The cells of a toy robot go in from below, and this door closes the bay. Datum is the case's lower rim: 65.6 mm wide, 57.4 mm long, wall 1.5 mm. A cell holder of 57 x 45 mm, 156 g with cells, must rest 2.4 mm below the rim. The floor is 10.1 mm below it; keep 5 mm clear.

M2.5 brass inserts sit in bosses beside the case, 36 mm to each side of the middle and 35.2 mm from the front face. Under each insert the boss is open from the rim, 5.2 mm wide and 3.6 mm deep. Two ribs meet the front wall inside, 18 mm each side of the middle.

Toy rules ask for a tool to open it, and the screws must not get lost. The robot will be dropped with its cells in. 50,000 a year.

The room below the rim is 5.1 mm, and the holder takes 2.4 mm of it. So the door is a tray 4.8 mm deep: a 2.4 mm pocket over a 2.4 mm floor.

In a drop the cells land on that floor and the load runs out to two screws. The ears are therefore as deep as the tray, 8.6 mm wide. All of it passes through the 2.4 mm seat under each screw's head, which a drop test has to prove.

The heads, 5.0 mm across, are sunk in 5.6 mm recesses so that nothing catches on the floor. The holes are 2.7 mm. A 4.5 mm clip on a necked screw cannot pass them, so the screws stay with the door; the clips fit into the open bosses.

Two lips, 1.2 mm high, locate the door from front to rear, with 0.1 mm of play at each wall. The front one is 34 mm long and fits between the ribs.

It is injection moulded in ABS, with 1° of draft and the lower edges chamfered at front and rear.

The part in CadQuery (millimetres):

```python
"""Battery door. A tray under the case; z = 0 is its rim. The ears are as deep as the tray, and the screws' heads are sunk in them."""

import math
import cadquery as cq

PLAY = 0.2  # half of it is the gap between each lip and the case's wall
RIB = 1.0
SIDES = (-1, 1)
DOOR_H, DOOR_T, DOOR_EDGE, DOOR_LIP_L, DOOR_LIP_H = 4.8, 2.4, 1.0, 40.0, 1.2
CASE_W = 65.6
CASE_L = 57.4
CASE_WALL = 1.5
DOOR_SCREWS = [(s * 36.0, 35.2) for s in SIDES]
DOOR_HOLE, DOOR_SINK_D, DOOR_BOSS_D = 2.7, 5.6, 8.6
FRONT_RIB_X = 18.0

# one slot across the tray makes both screw ears
screw_x, screw_y = DOOR_SCREWS[1]
ears = (
    cq.Workplane("XY")
    .center(0, screw_y)
    .slot2D(2 * screw_x + DOOR_BOSS_D, DOOR_BOSS_D)
    .extrude(-DOOR_H, taper=1)
)
door = (
    cq.Workplane("XY")
    .center(0, CASE_L / 2)
    .rect(CASE_W, CASE_L)
    .extrude(-DOOR_H, taper=1)
    .union(ears)
    .faces("<Z")
    .edges("<Y or >Y")
    .chamfer(DOOR_EDGE)
)

depth = DOOR_H - DOOR_T
pocket = (
    cq.Workplane("XY")
    .center(0, CASE_L / 2)
    .rect(CASE_W - 2 * CASE_WALL, CASE_L - 2 * CASE_WALL)
    .extrude(-depth, taper=1)
)
door = door.cut(pocket)

# two lips locate it in the case
spread = 2 * depth * math.tan(math.radians(1))  # the draft widens their roots at the floor
for wall, inward, length in (
    (CASE_L - CASE_WALL, -1, DOOR_LIP_L),
    (CASE_WALL, 1, 2 * (FRONT_RIB_X - RIB)),
):
    root = (
        cq.Workplane("XY", origin=(0, wall + inward * (RIB - PLAY) / 2, -depth))
        .rect(length + spread, RIB + 2 * PLAY + spread)
        .extrude(depth, taper=1)
    )
    lip = (
        cq.Workplane("XY", origin=(0, wall + inward * (RIB + PLAY) / 2, 0))
        .rect(length, RIB)
        .extrude(DOOR_LIP_H, taper=1)
    )
    door = door.union(root).union(lip)

holes = cq.Workplane("XY").pushPoints(DOOR_SCREWS).circle(DOOR_HOLE / 2).extrude(-DOOR_H)
sinks = (
    cq.Workplane("XY", origin=(0, 0, -DOOR_T))
    .pushPoints(DOOR_SCREWS)
    .circle(DOOR_SINK_D / 2)
    .extrude(DOOR_T - DOOR_H)
)

result = door.cut(holes).cut(sinks)
```
